The bar connects a load frame's hip pivot to the thigh strut and sets the thigh's length: 72 mm in steps of 12. We make 200 a year.

At the top is an 8 mm pin in a fork with an 11.8 mm gap, running in two flanged bushes (10 mm outside, 5.5 long, flange 1 thick). The fork's stop faces lie 17 mm from the pin's centre and must end the swing at 120° forward and 24° back. A 15 mm rubber spring, 15.5 mm behind the pin, ends 4.4 mm below it and pushes back with up to 1.8 kN as the leg trails.

At its shortest the strut's mouth is 42 mm below the pin. Its room is 24.5 × 8.5 mm and 173 deep. Two pawls engage from front and rear. Their teeth are 4.8 mm wide with round tips, centred 10.5 mm from the bar's axis and 7 mm inside the mouth, and slope 26° downward as they go in. A 4 mm cross pin sits 45 mm inside. Worst load: 1,000 N lengthwise with an estimated 45 N m of flatwise bending.

Flatwise bending decides the section, so the sliding length nearly fills the strut at 24 × 8 mm. Seven notches in each edge go 4 mm deep, and a 4.5 mm slot takes the cross pin. That leaves 11.5 mm of width, a modulus of 123 mm³ and about 366 MPa from 45 N m. Adding 11 MPa from the direct load gives 377. As the leg trails, the spring's 1.8 kN at 15.5 mm also bends the bar edgewise with up to 28 N m. On a modulus of 334 mm³ that adds 84 MPa at the corners, 461 in all. 7075-T6 yields at about 500, so it holds a single worst load with only 8% in hand, to be confirmed by test. Its life is open: walking bends it at every step, and 7075-T6 stands only about 160 MPa of reversed stress over many millions of cycles, so the test must cover fatigue too.

The bar reaches 170 mm into the strut, and 98 mm stays inside when it is drawn out. A window near the tip lightens it.

The eye is 9.6 mm long, which with the two bush flanges leaves 0.2 mm of play in the fork. Below it a flange, 3 mm thick and 18 wide, meets the fork at both ends of the swing. A tail behind the eye presses the spring. It is angled to lie square under the spring with the leg 14° back, about the middle of its working range. All of this is milled in one piece.

The part in FreeCAD (millimetres):

```python
"""Thigh bar. The origin is on its axis at the strut's mouth, with the bar at its shortest; y points forward and z up, and the hip pin is at z = 42."""

import math
import FreeCAD as App
import Part
from FreeCAD import Vector

CUTTER_R = 1.6  # smallest milled inside corner
BUSH_D = 10
BUSH_FLANGE = 1
HIP_BUSH_L = 5.5
BUSH_SPARE = 0.3
TAIL_R = 21.5
TAIL_W = 11
TAIL_T = 4
TAIL_ANGLE = 14
EYE_R = 7.5
FLANGE_AT, FLANGE_T, FLANGE_W, FLANGE_REAR = 17, 3, 18, 20
EYE_T = 2 * (HIP_BUSH_L - BUSH_FLANGE + BUSH_SPARE)
BAR_W = 24
BAR_T = 6
BAR_SLIDE_T = 8
THIGH_BAR_IN = 170
BAR_WINDOW_AT, BAR_WINDOW_W, BAR_WINDOW_R, BAR_TIP = -122, 16, 6.5, 4  # a window lightens each bar from behind the stop pin's slot to its tip
NOTCH_PITCH = 12
NOTCH_W = 5
BAR_TRAVEL = 72
OVERRUN = 2
THIGH_SLOT_W = 4.5
STOP_PIN_Z = -45
PAWL_PIVOT = (22, -31)
PAWL_TOOTH = (10.5, -7)
PAWL_PIN_D = 4
THIGH_MOUTH = -42


def at(point):
    """The point (y, z) on the plane x = 0."""
    return Vector(0, point[0], point[1])


def path(corners):
    """Edges through corners (y, z) or (y, z, radius); the two ends stay sharp."""
    points = [at(c) for c in corners]
    edges = []
    start = points[0]
    for i in range(1, len(corners) - 1):
        corner = points[i]
        if len(corners[i]) > 2:
            r = corners[i][2]
            back = (points[i - 1] - corner).normalize()
            ahead = (points[i + 1] - corner).normalize()
            half = back.getAngle(ahead) / 2
            a = corner + back * (r / math.tan(half))
            b = corner + ahead * (r / math.tan(half))
            middle = corner + (back + ahead).normalize() * (r / math.sin(half) - r)
            edges += [Part.makeLine(start, a), Part.Arc(a, middle, b).toShape()]
            start = b
        else:
            edges.append(Part.makeLine(start, corner))
            start = corner
    edges.append(Part.makeLine(start, points[-1]))
    return edges


def outline(corners):
    """A face through corners (y, z) or (y, z, radius), the first of them sharp."""
    return Part.Face(Part.Wire(path([*corners, corners[0]])))


def slot_face(a, b, width):
    """A round-ended slot between the end centres a and b."""
    a, b = at(a), at(b)
    along = (b - a).normalize() * (width / 2)
    across = Vector(0, -along.z, along.y)
    return Part.Face(Part.Wire([
        Part.makeLine(a + across, b + across),
        Part.Arc(b + across, b + along, b - across).toShape(),
        Part.makeLine(b - across, a - across),
        Part.Arc(a - across, a - along, a + across).toShape(),
    ]))


def plate(face, thickness, z=0):
    """The face raised by z and thickened evenly to both sides."""
    return face.translated(Vector(-thickness / 2, 0, z)).extrude(Vector(thickness, 0, 0))


def both_sides(half):
    return [*half, *[(-c[0], *c[1:]) for c in half[::-1]]]


def turned(point, angle, about=(0, 0)):
    c, s, a, b = math.cos(math.radians(angle)), math.sin(math.radians(angle)), point[0] - about[0], point[1] - about[1]
    return about[0] + a * c - b * s, about[1] + a * s + b * c


def stepped(point, length, heading):
    return turned((point[0] + length, point[1]), heading, point)


def heading_of(a, b):
    return math.degrees(math.atan2(b[1] - a[1], b[0] - a[0]))


SIDES = (1, -1)
TOOTH_WAY = heading_of(PAWL_PIVOT, PAWL_TOOTH) - 90  # the notches lie square to the pawl's arm, so that the load goes through its pivot


def notched_bar(length, slot):
    """The length of a bar that slides in its strut."""
    bar = plate(outline(both_sides([(BAR_W / 2, 0), (BAR_W / 2, -length, 4)])), BAR_SLIDE_T)
    openings = []
    for k in range(BAR_TRAVEL // NOTCH_PITCH + 1):
        floor = (PAWL_TOOTH[0], PAWL_TOOTH[1] - k * NOTCH_PITCH)
        mouth = stepped(floor, 8, TOOTH_WAY)
        for side in SIDES:
            openings.append(slot_face((side * floor[0], floor[1]), (side * mouth[0], mouth[1]), NOTCH_W))
    # slot for the stop pin
    middle = STOP_PIN_Z + (OVERRUN - BAR_TRAVEL) / 2
    reach = (BAR_TRAVEL + OVERRUN + PAWL_PIN_D - slot) / 2
    openings.append(slot_face((0, middle - reach), (0, middle + reach), slot))
    openings.append(outline([
        (0, BAR_WINDOW_AT),
        (BAR_WINDOW_W / 2, BAR_WINDOW_AT, BAR_WINDOW_R),
        (BAR_WINDOW_W / 2, BAR_TIP - length, BAR_WINDOW_R),
        (-BAR_WINDOW_W / 2, BAR_TIP - length, BAR_WINDOW_R),
        (-BAR_WINDOW_W / 2, BAR_WINDOW_AT, BAR_WINDOW_R),
    ]))
    # lightening slot
    middle = STOP_PIN_Z / 2 + 1
    reach = (-STOP_PIN_Z - 14 - slot) / 2
    openings.append(slot_face((0, middle - reach), (0, middle + reach), slot))
    for opening in openings:
        bar = bar.cut(plate(opening, BAR_SLIDE_T + 2))
    return bar


pad = [turned((-reach, -drop), TAIL_ANGLE) for reach, drop in ((EYE_R + 1.5, 0), (TAIL_R, 0), (TAIL_R - 0.5, TAIL_T), (EYE_R + 1.5, TAIL_T))]

bar = notched_bar(THIGH_BAR_IN, THIGH_SLOT_W)
neck = Part.makeBox(BAR_T, BAR_W, -THIGH_MOUTH - FLANGE_AT - 1, Vector(-BAR_T / 2, -BAR_W / 2, 0))
flange = Part.makeBox(FLANGE_W, FLANGE_REAR + BAR_W / 2, FLANGE_T, Vector(-FLANGE_W / 2, -FLANGE_REAR, -THIGH_MOUTH - FLANGE_AT - FLANGE_T))

# the inside corner between the eye and the top of the tail
run = math.sqrt((EYE_R + CUTTER_R) ** 2 - CUTTER_R ** 2)
centre = turned((-run, CUTTER_R), TAIL_ANGLE)
root = turned((-run, 0), TAIL_ANGLE)
touch = stepped((0, 0), EYE_R, heading_of((0, 0), centre))
middle = stepped(centre, CUTTER_R, (heading_of(centre, touch) + heading_of(centre, root)) / 2)

eye_edges = [
    Part.Arc(at((EYE_R, 0)), at((0, EYE_R)), at(touch)).toShape(),
    Part.Arc(at(touch), at(middle), at(root)).toShape(),
    *path([root, *pad[1:3], (-EYE_R - 2, 4 - FLANGE_AT, 2.1), (-EYE_R - 2, -FLANGE_AT, 2.1), (-BAR_W / 2, -FLANGE_AT), (-BAR_W / 2, -FLANGE_AT - 1), (BAR_W / 2, -FLANGE_AT - 1), (BAR_W / 2, -FLANGE_AT),
           (EYE_R, -FLANGE_AT, 2.1), (EYE_R, 0)]),
]
eye = plate(Part.Face(Part.Wire(eye_edges)), EYE_T, -THIGH_MOUTH)
eye = eye.cut(Part.makeCylinder(BUSH_D / 2, EYE_T + 2, Vector(-EYE_T / 2 - 1, 0, -THIGH_MOUTH), Vector(1, 0, 0)))
tail = plate(outline(pad), TAIL_W, -THIGH_MOUTH)  # the tail's face under the spring

result = bar.multiFuse([neck, flange, eye, tail]).removeSplitter()
Part.show(result)
```
